Background: a small crawling robot has an arched body that opens when heated and closes when cool. This part supplies the expansion. It is bonded all over to a 0.03 mm conductive heater film (2 GPa, almost no expansion), which is cut to the same outline.

1. Seen from the crown, the body's ends lie 14.4 mm ahead and 11.5 mm down, sloping 54°, and 15.1 mm behind and 11.2 mm down, sloping 47°.
2. Two clamps of opposite polarity grip the last 4 mm at the rear, each 4.5 mm wide and 1 mm apart. A 10 mm wide tape covers the last 4 mm at the front.
3. Current must go up one side of the film and back down the other.
4. With 1 W for 35 s, then 60 s off, the body warms by about 70 K and cools again. Left on, it levels off at 102 °C, 80 K above the room.
5. When cold, it must close against 0.03 N mm.
6. Castings fit a 60 mm dish. Twenty are needed a year.

Silicone expands by about 360 millionths per kelvin and stands 102 °C easily. It is poured on the film in an open dish, so it cures into the film's pores and needs no mould. Both layers are then cut at once.

It lies on the concave side, where swelling opens the arch. At 0.5 mm thick the free part holds about 0.2 J/K. Losing 1 W at 80 K, it has a time constant of 16 s, which suits the cycle.

A 1 mm slit makes two 4.5 mm limbs, one for each clamp. It has a round end and stops 8 mm from the front, so the current turns in a bridge wider than a limb.

The crown has a 9 mm radius and the flanks are flatter, 27 mm in front and 50 mm behind. Straight ends of 4 and 5.5 mm give the tape and clamps a flat seat. Bending squeezes the ends out by 0.2 mm. A hot set on a former makes the cold curl 75° tighter than this standing shape, for about 0.04 N mm.

The part in build123d (millimetres):

```python
"""Silicone layer. The concave layer: it swells when it is heated, and opens the arch."""

from math import cos, degrees, radians, sin
from build123d import *

DISH_D = 60  # the laminate is cast as a disc
BODY_W = 10
SLIT_W = 1
BRIDGE = 8  # closed end of the U
SILICONE_T = 0.5
BULGE = 0.2  # both layers are cut to one length; what the bend squeezes out of the silicone stands at its ends, inside the clamps and the tape
CROWN_R = 9
FRONT, REAR = -1, 1
ARCS = {FRONT: [(CROWN_R, 33), (27, 21)], REAR: [(CROWN_R, 38), (50, 9)]}  # radius and angle, from the crown down
STRAIGHT = {FRONT: 4, REAR: 5.5}


def end_of(side):
    """The frame at that end of the body, seen from the crown."""
    x = z = slope = 0
    for radius, angle in ARCS[side]:
        x += radius * (sin(radians(slope + angle)) - sin(radians(slope)))
        z += radius * (cos(radians(slope + angle)) - cos(radians(slope)))
        slope += angle
    return Rot(Z=180 if side == FRONT else 0) * Pos(x, 0, z) * Rot(Y=slope) * Pos(X=STRAIGHT[side])


bottom = -SILICONE_T
top = 0
bulge = BULGE

flank_r = ARCS[FRONT][-1][0]
up_the_flank = degrees((BRIDGE - STRAIGHT[FRONT]) / flank_r)
slit_end = end_of(FRONT) * Pos(-STRAIGHT[FRONT], 0, -flank_r) * Rot(Y=-up_the_flank) * Pos(Z=flank_r)
with BuildPart() as layer:
    with BuildSketch(Plane.XZ):
        with BuildLine():
            for side in (FRONT, REAR):
                ends = []
                for height in (bottom, top):
                    at, way = (0, height), (side, 0)
                    for radius, angle in ARCS[side]:
                        arc = JernArc(at, way, radius + height, -side * angle)
                        at, way = arc @ 1, arc % 1
                    ends.append(Line(at, at + way * STRAIGHT[side]) @ 1)
                if bulge:
                    SagittaArc(*ends, -side * bulge)
                else:
                    Line(*ends)
        make_face()
    extrude(amount=BODY_W / 2, both=True)
    # the slit parts the two limbs, so that the current runs up one and down the other
    with BuildSketch(Plane(slit_end)):
        with Locations((-DISH_D / 2, 0)):
            SlotOverall(DISH_D, SLIT_W)
    extrude(amount=DISH_D, both=True, mode=Mode.SUBTRACT)

result = layer.part
```
